This is the cylinder and frame of a small pneumatic gripper: 800 a year, 6.5 bar, oil mist, with air metered at the lower port. Up its central axis from the underside sit a DIN 472 ring for a 19 mm bore at 1.5 mm, a 16.9 mm plug up to 7 mm (flange 18.9 × 1 mm), a 16 mm piston whose land works from 8.4 to 15.2 mm, and a 12 mm bush from 22.7 mm into a head bolted on at 26.5 mm (four M2.5 at x ±6.3, y ±8.5; 3 mm pin at 11.5, 7.5). Also joining it are a cover (four M1.6 at ±12, ±8.6), two M5 fittings on the left, two 4 mm switches from below at x 13.4, y ±3, and on either broad face an adapter (M4 through bolts 26.8 mm apart, 4 mm dowel midway, 9.6 × 0.75 mm channel).

The bores need flat faces and cross holes around them, so the body is milled from 7075 bar. It is hard anodised for the sliding seal. The bore steps from 19 to 17 to 16 mm, so the piston's seal passes the ring groove and lower port unsqueezed, and 20° lead-ins guide it. The cylinder ends at a shoulder 15.8 mm up, 0.6 mm above the top of the piston's land at full stroke.

The lower port enters through a 0.4 mm throttle just above the plug. The upper port meets a 2 mm upright passage, and a 1.1 mm high notch joins that to the cylinder under its roof. A 2.45 mm seat at the passage's top takes a pressed 2.5 mm ball.

The outline is 32 × 24 mm. It leaves only 0.45 mm outside each 4.3 mm bolt hole, which I accept to save mass because the bolts clamp across the full depth. The switch slots are 4.2 mm across with a 3 mm neck, so a round switch cannot fall out sideways.

CAD program (CadQuery, mm):

```python
"""Body."""

from math import hypot, radians, tan
import cadquery as cq

PITCH = {1.6: 0.35, 2: 0.4, 2.5: 0.45, 3: 0.5, 5: 0.8}
EDGE = 0.15  # edge break
MOUTH = 0.1  # chamfer at the mouth of a hole
LEAD = 0.3  # lead-in of seats and spigots
SEAL_LEAD, THIN_SEAL_LEAD = 0.5, 0.4  # lead-ins for O-rings of 1.5 and 1 mm cord, on the radius, ISO 3601-2
SEAL_LEAD_ANGLE = 20
PRESS = 0.02  # interference of pressed pins, twice the reamed hole's tolerance
WIDTH, DEPTH = 32, 24
CORNER = 0.25
CHANNEL_W, CHANNEL_DEPTH = 9.6, 0.75  # for the adapter's centring strip
BASE_SCREW = 1.6
BASE_SCREW_X, BASE_SCREW_Y = 12, 8.6
BASE_THREAD_L = 3.6
BODY_H = 26.5
MOUNT_X, MOUNT_Z, MOUNT_D = 13.4, 18.6, 4.3  # through holes for M4 bolts, ISO 273 fine
CENTRING_D, CENTRING_DEPTH = 4, 3  # H7 over this depth, for an ISO 8734 dowel
BORE, BORE_TOP = 16, 15.8
BUSH_SEAT = 12
PLUG_SEAT, PLUG_SEAT_TOP = BORE + 2 * SEAL_LEAD, 7.9  # the piston's seal passes it and port A unsqueezed
RING_BORE, RING_T = 19, 1  # DIN 472
RING_Z, RING_GROOVE_D, RING_GROOVE_W = 1.5, 20, 1.1  # DIN 472
END_PLAY = 0.15  # of the plug and the bush in their seats
PORT, PORT_L = 5, 5  # M5 air ports
PORT_Y, PORT_Z = 5, 7.4  # port A in front, port B behind, with room for two 8 mm hexagon fittings
THROTTLE_D, THROTTLE_L = 0.4, 9.5  # from port A into the plug seat; meters the air in on opening and out on closing
PASSAGE_X, PASSAGE_D = -9.5, 2  # from port B up to the cylinder's roof
NOTCH_D, NOTCH_H, NOTCH_OFFSET = 12, 1.1, 5  # joins the passage to the bore
BALL_SEAT = 2.45
BALL_SEAT_L = 3
DOWEL_D, DOWEL_L = 3, 8
DOWEL_X = 11.5
DOWEL_Y = 7.5
SWITCH_D, SWITCH_NECK, SWITCH_SLOT_L = 4.2, 3, 15.5  # C-slots for 4 mm round cylinder switches
SWITCH_DEPTH, SWITCH_Y = 2.6, 3  # their axes under the right face: one for open, one for closed
REAM_STOCK, REAM_RUNOUT = 0.2, 0.6  # pilot drill under and beyond a blind reamed hole
CHEEK_Y = 8.5  # the head's screws, in front of and behind the axis
HEAD_SCREW, HEAD_SCREW_X = 2.5, 6.3
HEAD_THREAD_L = 5.8
PLUG_FLANGE_T = 1
BASE_SCREWS = [(i * BASE_SCREW_X, j * BASE_SCREW_Y) for i, j in ((-1, -1), (1, -1), (1, 1), (-1, 1))]
HEAD_SCREWS = [(i * HEAD_SCREW_X, j * CHEEK_Y) for i, j in ((-1, -1), (1, -1), (1, 1), (-1, 1))]
SWITCHES = [(WIDTH / 2 - SWITCH_DEPTH, y) for y in (-SWITCH_Y, SWITCH_Y)]
NOTCH_AT = tuple(v * NOTCH_OFFSET / hypot(PASSAGE_X, PORT_Y) for v in (PASSAGE_X, PORT_Y))
CHANNEL_Y = DEPTH / 2 - CHANNEL_DEPTH
RING_BORE_L = RING_Z + RING_T + PLUG_FLANGE_T + END_PLAY
UP = (0, 0, 1)
DOWN = (0, 0, -1)
LEFT = (-1, 0, 0)
FRONT = (0, -1, 0)
REAR = (0, 1, 0)


def hole(part, normal, points, d, depth, mouth=0.0, angle=45):
    """A hole at each point of a face that looks along normal, with a chamfer of width mouth at angle to its axis."""
    section = cq.Workplane("XZ").moveTo(0, -depth).lineTo(d / 2, -depth)
    if mouth:
        section = section.lineTo(d / 2, -mouth / tan(radians(angle)))
    cutter = section.lineTo(d / 2 + mouth, 0).lineTo(0, 0).close().revolve(360, (0, 0), (0, 1)).val()
    for p in points:
        part = part.cut(cutter.moved(cq.Location(cq.Plane(origin=p, normal=normal))))
    return part


def core_hole(thread, length):
    """Diameter and depth of the drill for a blind thread."""
    return thread - PITCH[thread], length + 2 * PITCH[thread]


def pilot_hole(d, depth):
    """Diameter and depth of the drill for a blind reamed hole."""
    return round(d - REAM_STOCK + 0.01, 1), depth + REAM_RUNOUT


def tapped_hole(part, normal, points, thread, length):
    part = hole(part, normal, points, *core_hole(thread, length))
    return hole(part, normal, points, thread, length, MOUTH)


def reamed_hole(part, normal, points, d, depth, mouth=LEAD):
    part = hole(part, normal, points, *pilot_hole(d, depth))
    return hole(part, normal, points, d, depth, mouth)


# A block with a channel in each long side
channels = (
    cq.Workplane("XY")
    .pushPoints([(0, -DEPTH / 2), (0, DEPTH / 2)])
    .rect(CHANNEL_W, 2 * CHANNEL_DEPTH)
    .extrude(BODY_H)
)
body = (
    cq.Workplane("XY")
    .box(WIDTH, DEPTH, BODY_H, centered=(True, True, False))
    .edges("|Z")
    .chamfer(CORNER)
    .cut(channels)
    .edges("|Z and (<Y or >Y)")
    .filter(lambda e: abs(e.Center().x) < CHANNEL_W)
    .chamfer(EDGE)
    .faces("<Z or >Z")
    .edges()
    .chamfer(EDGE)
)

# Cylinder, with the seats of plug, retaining ring and bush
body = hole(body, DOWN, [(0, 0, 0)], RING_BORE, RING_BORE_L, LEAD)
body = hole(
    body, DOWN, [(0, 0, RING_BORE_L)], PLUG_SEAT, PLUG_SEAT_TOP - RING_BORE_L, THIN_SEAL_LEAD, SEAL_LEAD_ANGLE
)
body = hole(body, DOWN, [(0, 0, PLUG_SEAT_TOP)], BORE, BORE_TOP - PLUG_SEAT_TOP, SEAL_LEAD, SEAL_LEAD_ANGLE)
body = hole(body, UP, [(0, 0, BODY_H)], BUSH_SEAT, BODY_H - BORE_TOP, THIN_SEAL_LEAD, SEAL_LEAD_ANGLE)
ring_groove = (
    cq.Workplane("XZ")
    .moveTo((BORE + RING_GROOVE_D) / 4, RING_Z + RING_GROOVE_W / 2)
    .rect((RING_GROOVE_D - BORE) / 2, RING_GROOVE_W)
    .revolve(360, (0, 0), (0, 1))
)
body = body.cut(ring_groove)

# Air ways
ports = [(-WIDTH / 2, -PORT_Y, PORT_Z), (-WIDTH / 2, PORT_Y, PORT_Z)]
body = tapped_hole(body, LEFT, ports, PORT, PORT_L)
body = hole(body, LEFT, ports[:1], THROTTLE_D, THROTTLE_L)
passage = [(PASSAGE_X, PORT_Y, BODY_H)]
body = hole(body, UP, passage, PASSAGE_D, BODY_H - PORT_Z)
body = reamed_hole(body, UP, passage, BALL_SEAT, BALL_SEAT_L)
body = hole(body, UP, [(*NOTCH_AT, BORE_TOP)], NOTCH_D, NOTCH_H)

# Mounting faces, front and rear
for normal, side in ((FRONT, -1), (REAR, 1)):
    mounts = [(x, side * DEPTH / 2, MOUNT_Z) for x in (-MOUNT_X, MOUNT_X)]
    body = hole(body, normal, mounts, MOUNT_D, DEPTH, MOUTH)
    body = reamed_hole(body, normal, [(0, side * CHANNEL_Y, MOUNT_Z)], CENTRING_D, CENTRING_DEPTH, EDGE)

# Switch slots in the right face, open toward the underside
body = hole(body, DOWN, [(x, y, 0) for x, y in SWITCHES], SWITCH_D, SWITCH_SLOT_L, LEAD)
necks = (
    cq.Workplane("YZ", origin=(WIDTH / 2, 0, 0))
    .pushPoints([(y, 0) for _, y in SWITCHES])
    .slot2D(2 * (SWITCH_SLOT_L - LEAD), SWITCH_NECK, 90)
    .extrude(-SWITCH_DEPTH)
)
body = body.cut(necks)

# Fastenings of head and base plate
body = tapped_hole(body, UP, [(x, y, BODY_H) for x, y in HEAD_SCREWS], HEAD_SCREW, HEAD_THREAD_L)
body = reamed_hole(body, UP, [(DOWEL_X, DOWEL_Y, BODY_H)], DOWEL_D - PRESS, DOWEL_L / 2)
body = tapped_hole(body, DOWN, [(x, y, 0) for x, y in BASE_SCREWS], BASE_SCREW, BASE_THREAD_L)

result = body
```
